A glazing robot's boom is raised by two hydraulic cylinders. Each piston rod ends in a round steel bar, 45 mm in diameter, whose end face lies 36 mm short of the upper pin's axis and has a 5 mm weld bevel. This part joins that bar to the pin. The pin's end is 35 mm in diameter, with 40 mm from a shoulder on the inner side to a 50 mm cap that is screwed on outside; the eye is gripped between the two and turns with the pin. The cylinder pushes with up to 72 kN. It is used outdoors, and 120 are needed a year.

Pin and cap fix the width: the eye fills the 40 mm from shoulder to cap, so it is cut from 40 mm plate. S355 welds well to the bar, and plasma cuts this thickness faster than sawing and milling a block. The hole is bored to 35 mm after welding, so it stands square to the rod.

Pressure in the hole is 72,000 / (35 × 40) = 51 MPa, which S355 carries easily. The head has a 29 mm radius, which leaves 11.5 mm of steel round the hole and backs the whole 50 mm cap.

From there the sides taper to a foot 46 mm high, 36 mm from the pin. In height this matches the 45 mm bar, so the bevel forms a weld groove against a flat face. Across the plate's 40 mm the bar stands out by 2.5 mm on either side; there only the inner 2.5 mm of the bevel faces the plate, and the weld slopes from the bar to the plate's edge. The main load is a push, which presses the joint together.

The model, in build123d:

```python
"""Rod eye."""

import math
from build123d import *

LIFT_PIN_END = 35
LIFT_EYE_W = 40
ROD_EYE_H = 36


def polar(r, angle, about=(0, 0)):
    return about[0] + r * math.cos(math.radians(angle)), about[1] + r * math.sin(math.radians(angle))


def pierced(face, cuts, plane):
    """cuts: (x, y, d) is a hole, (x, y, length, width[, angle]) a slot, and a list of corners a window."""
    with BuildSketch(plane) as sketch:
        add(face)
        for cut in cuts:
            if isinstance(cut, list):
                add(outline(cut), mode=Mode.SUBTRACT)
                continue
            with Locations(cut[:2]):
                Circle(cut[2] / 2, mode=Mode.SUBTRACT) if len(cut) == 3 else SlotOverall(*cut[2:], mode=Mode.SUBTRACT)
    return sketch.sketch


def outline(corners, cuts=(), plane=Plane.XY):
    """A face through corners (x, y) or (x, y, radius)."""
    turning = sum(a[0] * b[1] - b[0] * a[1] for a, b in zip(corners, [*corners[1:], corners[0]]))
    with BuildSketch() as sketch:
        Polygon(*[c[:2] for c in corners[:: 1 if turning > 0 else -1]], align=None)
        for x, y, *r in corners:
            if any(r):
                fillet(sketch.vertices().sort_by_distance((x, y))[0], r[0])
    return pierced(sketch.sketch, cuts, plane)


def lobes(circles, cuts=(), plane=Plane.XY):
    """A face whose edge runs anticlockwise round circles (x, y, r); r is negative in a hollow, and a corner has none."""
    circles = [(*c, 0)[:3] for c in circles]
    runs = []
    for a, b in zip(circles, [*circles[1:], circles[0]]):
        out = math.degrees(math.atan2(b[1] - a[1], b[0] - a[0]) - math.acos((a[2] - b[2]) / math.dist(a[:2], b[:2])))
        runs.append((polar(a[2], out, a), polar(b[2], out, b)))
    with BuildSketch() as sketch:
        with BuildLine():
            for (start, end), (after, _), circle in zip(runs, [*runs[1:], runs[0]], [*circles[1:], circles[0]]):
                Line(start, end)
                if circle[2]:
                    TangentArc(end, after, tangent=Vector(end) - Vector(start))
        make_face()
    return pierced(sketch.sketch, cuts, plane)


with BuildPart() as plate:
    extrude(lobes([(0, 0, 29), (-ROD_EYE_H, 23), (-ROD_EYE_H, -23)], [(0, 0, LIFT_PIN_END)]), LIFT_EYE_W)

result = plate.part
```
